Rear half of an actuator's gearbox, which hangs the unit from its bracket. It carries 750 N along the screw axis both ways, 2,500 N in a jam.

From the screw axis and the seam (y toward the motor, z rearward, mm):
- Front half: 40 wide, flat at y -21, rounded at 20 radius about (0, 36). Its seats are at z 0.8, with threads M4 at (±16, -17) and M3 at (0, 51).
- Seam gasket: 1 mm NBR, 2.4 wide, squeezed to 0.8 between the two halves. It passes inside the M4 screws and round the M3.
- Bracket pin: 6 mm or 1/4 inch, along x at z 29. The fork is 16 wide and its cheeks reach 8 past the pin.
- Screw's tail bearing: 11 x 5, z 15.4 to 20.4.
- Gear pins: 3 mm, ending at z 16.6, at (6.76, 24.90) and (-5.70, 16.55). Shims stop at z 9.0 and 14.3.
- Cord boot: grooved for a 2 mm wall, neck 9.6 x 10.6 when free, to be squeezed 0.3 a side, at 135° on the round end.
- Socket to be held down: top at z 10.2, at (-1.5, 36).

Outdoors at IP65. Yearly need: 30,000.

The eye and the gear case are one A380 die casting, so no joint lies between the bracket and the case. The eye is 14 mm wide, which leaves 1 mm a side in the fork at the pin, but only 0.5 mm at the ends of the cheeks, where the fillet at the eye's root begins. Less its chamfers, its net section is 169 mm² and sees 2,500 / 169 = 15 MPa. The case's back lies at z 19, 10 mm from the pin, so the fork's cheeks clear it. A 3.5 mm fillet spreads the load into the back, where I estimate 117 MPa in a jam against a yield of 160.

The tail bearing's seat runs into the root of the eye, which saves length. Walls are 2 mm, as the boot's groove asks. The boot slides into a notch open at the rim, so the finished cord can be laid in before closing.

A post ends 0.4 mm above the socket and keeps it down. Rim, bearing seat and pin holes are cut in one set-up; the 6.4 mm eye hole is drilled in a jig.

The model, in build123d:

```python
"""Gearbox cover."""

import math
from functools import cache
from build123d import *

AXIS_HEIGHT = 21
MOTOR_OFFSET = 36
PIN_HOLE_D = 6.4  # takes a 6 mm or 1/4 inch clevis pin (ISO 2341)
PIN_HOLE_CHAMFER = 0.8
GASKET_GAP = 0.8
CAST_DRAFT = 1.5
CORE_DRAFT = 3
SHALLOW_DRAFT = 5
CAST_FILLET = 0.5
LEAD_IN = 0.3
DRILL_POINT = 140


def polar(radius, angle, centre=(0, 0)):
    return (centre[0] + radius * math.cos(math.radians(angle)), centre[1] + radius * math.sin(math.radians(angle)))


def slope(angle):
    return math.tan(math.radians(angle))


def both_sides(*points):
    return [(side * x, y) for x, y in points for side in (1, -1)]


def bearing_to(a, b):
    return math.degrees(math.atan2(b[1] - a[1], b[0] - a[0]))


MOTOR_AXIS = (0, MOTOR_OFFSET)
BOX_W, BOX_CORNER_R, BOX_WALL = 40, 3, 2
COVER_AT, BEVEL_AT, BACK_AT = GASKET_GAP, 15.5, 19
BEVEL_ANGLE = 28
ROOF_AT = BACK_AT - 3
CORNER_INSET = 4
CORNER_SCREWS = both_sides((BOX_W / 2 - CORNER_INSET, CORNER_INSET - AXIS_HEIGHT))
TOP_SCREW = (0, MOTOR_OFFSET + 15)
M3_CLEAR = 3.4
M4_CLEAR = 4.5
TOP_SEAT_AT = BEVEL_AT + 1
COVER_SCREWS = [*((place, M4_CLEAR, BEVEL_AT) for place in CORNER_SCREWS), (TOP_SCREW, M3_CLEAR, TOP_SEAT_AT)]
CORNER_RECESS_D = 9
TOP_RECESS_D = 6.8
CORNER_LAND_R, TOP_LAND_R = 3.8, 3  # the cover is screwed down on three lands of the base
LAND_WEB = 1.7  # the gasket's bed round each land
COVER_WEB = 2.7  # the cover's corner bosses reach so far past their lands, to back the screws' recesses
EYE_AT, EYE_R, EYE_W, EYE_CHAMFER, EYE_ROOT_R = 29, 9.5, 14, 1.8, 3.5
TAIL_BEARING = (5, 11, 5)
TAIL_BOSS_D = 15
TAIL_BOSS_AT = 15
TAIL_SEAT_AT = 20.9
EYE_CORE_D, EYE_CORE_AT, EYE_CORE_DRAFT = 7.5, 23, 15
STAGES = [(0.5, 13, 39, 0.4), (0.6, 13, 37, 0.4), (0.7, 12, 38, 0.4)]
CENTRES = [m * (pinion + wheel) / 2 for m, pinion, wheel, _ in STAGES]
SECOND_AXIS = polar(CENTRES[2], 109)
_span = math.dist(SECOND_AXIS, MOTOR_AXIS)
_swing = math.degrees(math.acos((CENTRES[1] ** 2 + _span**2 - CENTRES[0] ** 2) / (2 * CENTRES[1] * _span)))
FIRST_AXIS = polar(CENTRES[1], bearing_to(SECOND_AXIS, MOTOR_AXIS) - _swing, SECOND_AXIS)
GEAR_PIN_L = 20
GEAR_PIN_AT = -3.4
PIN_BOSS_D, PIN_DRILL_D, PIN_DRILL_PAST, COVER_PIN_HOLE_D = 6.8, 2.8, 0.6, 3.03
SHIM_T = 0.5
END_PLAY = 0.5
LAYER_GAP = 0.8
FIRST_WHEEL_W, FIRST_PINION_W, SECOND_WHEEL_W, SECOND_PINION_W = 2.7, 4.8, 3.2, 6.1
FIRST_AT = SHIM_T
SECOND_AT = FIRST_AT + FIRST_WHEEL_W + LAYER_GAP
GEAR_PINS = [(FIRST_AXIS, FIRST_AT, FIRST_AT + FIRST_WHEEL_W + FIRST_PINION_W), (SECOND_AXIS, SECOND_AT, SECOND_AT + SECOND_WHEEL_W + SECOND_PINION_W)]
COVER_PIN_HOLE_AT = GEAR_PIN_AT + GEAR_PIN_L + 0.5
GUARD_AT = 4.5
GUARD_T = 1.5
SOCKET_H = 4.2
PLUG_OUT = 3
SOCKET_PLACE = (-PLUG_OUT / 2, MOTOR_OFFSET)
KEEPER_D, KEEPER_AT = 4.4, GUARD_AT + GUARD_T + SOCKET_H + 0.4  # a post in the cover holds down the socket, and with it the guard that the socket lies on
BOOT_ANGLE = 135
BOOT_NECK_W = 9
BOOT_NECK_L = 10
BOOT_AT = COVER_AT + BOOT_NECK_L / 2
BOOT_PLACE = Pos(*MOTOR_AXIS) * Rot(0, 0, BOOT_ANGLE - 90)


def level(z):
    return Plane.XY.offset(z)


def laid(sketch, z, way=1):
    """The sketch's face at station z, looking along +Z or -Z."""
    face = sketch.faces()[0].moved(Location((0, 0, z)))
    return face if face.normal_at().Z * way > 0 else -face


def drafted(sketch, start, end, angle):
    """The sketch extruded from one station to another; it narrows by the draft angle."""
    face = laid(sketch, start, end - start)
    prism = Solid.extrude(face, (0, 0, end - start))
    return prism.draft([f for f in prism.faces() if abs(f.normal_at().Z) < 0.5], Plane(face), angle)


def creases(builder):
    """The corners of the outline in hand that are not rounded yet."""
    ends = [(e @ k, e % k) for e in builder.edges() for k in (0, 1)]
    ways = lambda v: [way for place, way in ends if (place - Vector(v)).length < 1e-5]
    return [v for v in builder.vertices() if abs(ways(v)[0].dot(ways(v)[1])) < 0.999]


def turned(*points):
    """A half section through (radius, z), to revolve about Z."""
    with BuildSketch(Plane.XZ) as section:
        with BuildLine():
            Polyline(*points, close=True)
        make_face()
    return section.sketch


def round_body(points, at=(0, 0)):
    """A bore or boss of that half section, standing at a place."""
    return Solid.revolve(turned(*points).face(), 360, Axis.Z).moved(Location(at))


def cone(d, start, end, draft, at=(0, 0)):
    """A boss or core pin, d across at its root, that narrows by its draft."""
    return round_body([(0, start), (d / 2, start), (d / 2 - abs(end - start) * slope(draft), end), (0, end)], at)


def seat(d, mouth, floor, at=(0, 0), lead_in=LEAD_IN):
    """A bore with a lead-in chamfer at its mouth."""
    way = math.copysign(1, floor - mouth)
    return round_body([(0, mouth), (d / 2 + lead_in, mouth), (d / 2, mouth + way * lead_in), (d / 2, floor), (0, floor)], at)


def blind_hole(d, mouth, floor, at, drill_d=PIN_DRILL_D, lead_in=LEAD_IN):
    """A blind reamed or tapped hole, with what the drill leaves under it."""
    way = math.copysign(1, floor - mouth)
    drilled = floor + way * PIN_DRILL_PAST
    point = drilled + way * drill_d / 2 / slope(DRILL_POINT / 2)
    return round_body([(0, mouth), (d / 2 + lead_in, mouth), (d / 2, mouth + way * lead_in), (d / 2, floor), (drill_d / 2, floor), (drill_d / 2, drilled), (0, point)], at)


def clevis_hole(half_width, z):
    """The cross hole for a mounting pin, along X, countersunk at both mouths."""
    r, c = PIN_HOLE_D / 2, PIN_HOLE_CHAMFER
    ends = [(0, half_width + 1), (r + c + 1, half_width + 1), (r, half_width - c)]
    return round_body([*ends, *((x, -h) for x, h in ends[::-1])]).moved(Location((0, 0, z), (0, 90, 0)))


def corner_blocks(r):
    """The gearbox's two corners, from r inside each corner screw outward."""
    with BuildSketch() as blocks:
        with Locations(*[(x + math.copysign(r, x), y - r) for x, y in CORNER_SCREWS]):
            RectangleRounded(4 * r, 4 * r, r)
    return blocks.sketch


def box_outline(inset=0, corner_web=LAND_WEB):
    """The gearbox seen along the rod; inset, its inside, less the three screw bosses."""
    r, top_r = BOX_W / 2 - inset, TOP_LAND_R + LAND_WEB
    with BuildSketch() as outline:
        with BuildLine():
            Polyline((-r, MOTOR_OFFSET), (-r, inset - AXIS_HEIGHT), (r, inset - AXIS_HEIGHT), (r, MOTOR_OFFSET))
            ThreePointArc((r, MOTOR_OFFSET), (0, MOTOR_OFFSET + r), (-r, MOTOR_OFFSET))
        make_face()
        if inset:
            add(corner_blocks(CORNER_LAND_R + corner_web), mode=Mode.SUBTRACT)
            with Locations((TOP_SCREW[0], TOP_SCREW[1] + top_r)):
                SlotCenterToCenter(2 * top_r, 2 * top_r, rotation=90, mode=Mode.SUBTRACT)
            fillet(creases(outline), 1.4)
        else:
            fillet(outline.vertices().group_by(Axis.Y)[0], BOX_CORNER_R)
    return outline.sketch


def boot_plane(radius=0):
    """Across the boot, at a radius from the motor's axis: Z points out of the gearbox, Y along the rod."""
    return Plane((0, radius, BOOT_AT), x_dir=(-1, 0, 0), z_dir=(0, 1, 0))


def boot_notch(grow=0):
    """The notch in the cover's rim that the boot slides into; grown, the boot's neck."""
    half, end = BOOT_NECK_W / 2 + grow, BOOT_NECK_L / 2
    top, narrow = end + 2 * grow, half - BOOT_NECK_L * slope(CORE_DRAFT)
    with BuildPart() as notch:
        with BuildSketch(boot_plane(BOX_W / 2 - 5)) as section:
            Polygon((-half, -end), (half, -end), (narrow, top), (-narrow, top), align=None)
            fillet(section.vertices().group_by(Axis.Y)[-1], 1.5 + grow)
        extrude(amount=6)
    return notch.part


@cache
def cover_room():
    """The gear room of the cover, round its bosses and its post"""
    with BuildPart() as room:
        add(drafted(box_outline(BOX_WALL, COVER_WEB), COVER_AT, ROOF_AT, CORE_DRAFT - 0.5))
        add(cone(TAIL_BOSS_D, ROOF_AT, TAIL_BOSS_AT, SHALLOW_DRAFT), mode=Mode.SUBTRACT)
        for axis, _, gear_to in GEAR_PINS:
            add(cone(PIN_BOSS_D, ROOF_AT, gear_to + SHIM_T + END_PLAY, CORE_DRAFT, axis), mode=Mode.SUBTRACT)
        add(cone(KEEPER_D, ROOF_AT, KEEPER_AT, CORE_DRAFT, SOCKET_PLACE), mode=Mode.SUBTRACT)
        fillet(room.edges().group_by(Axis.Z)[-1], 0.7)
    return room.part


def cover_opening():
    return BOOT_PLACE * boot_notch()


def cover_screw_holes():
    return [cone(clear + 2 * (head_at - COVER_AT) * slope(CAST_DRAFT), COVER_AT, head_at, CAST_DRAFT, place) for place, clear, head_at in COVER_SCREWS]


def corner_recesses():
    with BuildPart() as recesses:
        with BuildSketch(level(BEVEL_AT)):
            add(corner_blocks(CORNER_RECESS_D / 2))
        extrude(amount=BACK_AT - BEVEL_AT, taper=-CORE_DRAFT - 1)
        fillet(recesses.edges().group_by(Axis.Z)[0], CAST_FILLET)
    return recesses.part


def eye_lug():
    root = EYE_AT - BACK_AT
    with BuildPart() as lug:
        with BuildSketch(Plane.YZ):
            with BuildLine():
                top = polar(EYE_R, CAST_DRAFT, (0, EYE_AT))
                foot = top[0] + (top[1] - ROOF_AT) * slope(CAST_DRAFT)
                Polyline(top, (foot, ROOF_AT), (-foot, ROOF_AT), (-top[0], top[1]))
                ThreePointArc((-top[0], top[1]), (0, EYE_AT + EYE_R), top)
            make_face()
        extrude(amount=EYE_W, both=True)
        with BuildSketch(Plane.XZ):
            cheek = [(EYE_W / 2 + (EYE_AT - z) * slope(CAST_DRAFT), z) for z in (ROOF_AT, EYE_AT + root + 1)]
            Polygon(*cheek, *((-x, z) for x, z in cheek[::-1]), align=None)
        extrude(amount=2 * EYE_R, both=True, mode=Mode.INTERSECT)
        cheeks = lug.faces().sort_by(Axis.X)
        chamfer([e for f in (cheeks[0], cheeks[-1]) for e in f.edges() if e.center().Z > ROOF_AT + 1], EYE_CHAMFER)
    return lug.part


@cache
def make_gearbox_cover():
    with BuildPart() as cover:
        add(drafted(box_outline(), COVER_AT, BEVEL_AT, CAST_DRAFT))
        extrude(cover.faces().sort_by(Axis.Z)[-1], BACK_AT - BEVEL_AT, taper=BEVEL_ANGLE)
        add(eye_lug())
        fillet([e for e in cover.edges() if abs(e.center().Z - BACK_AT) < 0.01 and e.center().length < math.hypot(BACK_AT, 12)], EYE_ROOT_R)
        # Recesses for the screw heads; those at the corners are open to the sides
        add(corner_recesses(), mode=Mode.SUBTRACT)
        add(cone(TOP_RECESS_D, BACK_AT, TOP_SEAT_AT, CORE_DRAFT + 2, TOP_SCREW), mode=Mode.SUBTRACT)
        add([cover_room(), cover_opening(), *cover_screw_holes()], mode=Mode.SUBTRACT)
        # Tail bearing seat 11 H7, the core that lightens the eye's root, and the gear pins' holes
        add(seat(TAIL_BEARING[1], TAIL_BOSS_AT, TAIL_SEAT_AT), mode=Mode.SUBTRACT)
        add(cone(EYE_CORE_D, TAIL_SEAT_AT, EYE_CORE_AT, EYE_CORE_DRAFT), mode=Mode.SUBTRACT)
        for axis, _, gear_to in GEAR_PINS:
            add(blind_hole(COVER_PIN_HOLE_D, gear_to + SHIM_T + END_PLAY, COVER_PIN_HOLE_AT, axis), mode=Mode.SUBTRACT)
        add(clevis_hole(EYE_W / 2, EYE_AT), mode=Mode.SUBTRACT)
    return cover.part


result = make_gearbox_cover()
```
